Four fingers of a prosthetic hand are moved by one pin that runs across them all. Heights z are along the pin.

1. Little finger (z = -18 to -12) and ring finger (-1 to 5) have slots 6.9 mm wide and slide on it.
2. The link that pulls it has a flanged polymer bush of 6.04 mm bore, z = 12 to 20. In every grip it also thrusts along the pin, toward the little finger.
3. Middle finger (21 to 27, eye 5.97 mm) and index (44 to 50, eye 4.97 mm) must be fast on it.
4. Loads: about 220 N at index and middle each in a full grip; 150 N at the little finger when a 5 kg bag hangs there alone.
5. It can only be pushed in from the little finger's side, with the fingers already mounted.
6. Twenty a year; sweat reaches it.

One-sided assembly decides the form: every step must be smaller than the one before. The pin is 6.8 mm under little and ring finger, 5.99 mm in link and middle finger, and 4.99 mm in the index. Between middle and index it is relieved to 5.9 mm. It is therefore tight only for the last 8 mm, and it stops with a shoulder on the index.

The thick end also suits the load. A bag on the little finger bends the pin inside the link's bush with 150 N x 31 mm, about 220 MPa in the 5.99 mm section. In a full grip, 220 N at the index gives about 210 MPa beside the middle finger. I use 420 stainless, hardened to 50 HRC and ground for the bush and the slots.

The end of the 6.8 mm part, at z = 11.9, is a shoulder that takes the link's thrust. An E-clip in a 3.2 mm groove just beyond the index keeps the pin from creeping back out; nothing bends it there.

CAD program (build123d, mm):

```python
"""Tie pin."""

from build123d import *

LEAD_IN = 0.3


def point(frame, x=0, y=0, z=0):
    return tuple((frame * Pos(x, y, z)).position)


def way(frame, x=0, y=0, z=1):
    return tuple((Vector(point(frame, x, y, z)) - frame.position).normalized())


FINGER_Z = {"index": 47, "middle": 24, "ring": 2, "little": -15}
TIE_D = 6.8
TIE_JOURNAL = 5.99
TIE_SPIGOT = 4.99
TONGUE_HALF = 3
BUSH_FLANGE = 0.5
LINK_Z = (12.5, 17.5)
TIE_Z, TIE_RELIEF = (-18.5, LINK_Z[0] - BUSH_FLANGE - 0.1, FINGER_Z["middle"] + TONGUE_HALF, FINGER_Z["index"] - TONGUE_HALF, 52), 5.9
TIE_GROOVE = (3.2, 50.05, 50.7)  # diameter, from, to: for DIN 6799 3.2, which holds the pin on the index's far side against the link's thrust
TIE_SECTION = [(0, TIE_Z[0]), (TIE_D, TIE_Z[0]), (TIE_D, TIE_Z[1]), (TIE_JOURNAL, TIE_Z[1]), (TIE_JOURNAL, TIE_Z[2]), (TIE_RELIEF, TIE_Z[2] + 1), (TIE_RELIEF, TIE_Z[3]),
               (TIE_SPIGOT, TIE_Z[3]), (TIE_SPIGOT, TIE_GROOVE[1]), TIE_GROOVE[:2], TIE_GROOVE[::2], (TIE_SPIGOT, TIE_GROOVE[2]), (TIE_SPIGOT, TIE_Z[4]), (0, TIE_Z[4])]


def broken(section):
    """A turned section as (radius, z), with its square outside corners chamfered; low steps, such as this pin's two shoulders, stay sharp."""
    spots, out = [Vector(d / 2, z) for d, z in section], []
    for k, p in enumerate(spots):
        a, b = spots[k - 1] - p, spots[(k + 1) % len(spots)] - p
        square = p.X > 0 and abs(a.dot(b)) < 1e-9 and b.cross(a).Z > 0 and min(a.length, b.length) > 2.2 * LEAD_IN
        out += [p + a.normalized() * LEAD_IN, p + b.normalized() * LEAD_IN] if square else [p]
    return [(p.X, p.Y) for p in out]


def spin(outline, at=Pos(), mode=Mode.ADD):
    """Revolves an outline of (radius, z) about z of the frame at."""
    return revolve(at * Face(Wire.make_polygon([(r, 0, z) for r, z in outline])), Axis(at.position, way(at)), mode=mode)


section = TIE_SECTION

with BuildPart() as piece:
    spin(broken(section))

result = piece.part
```
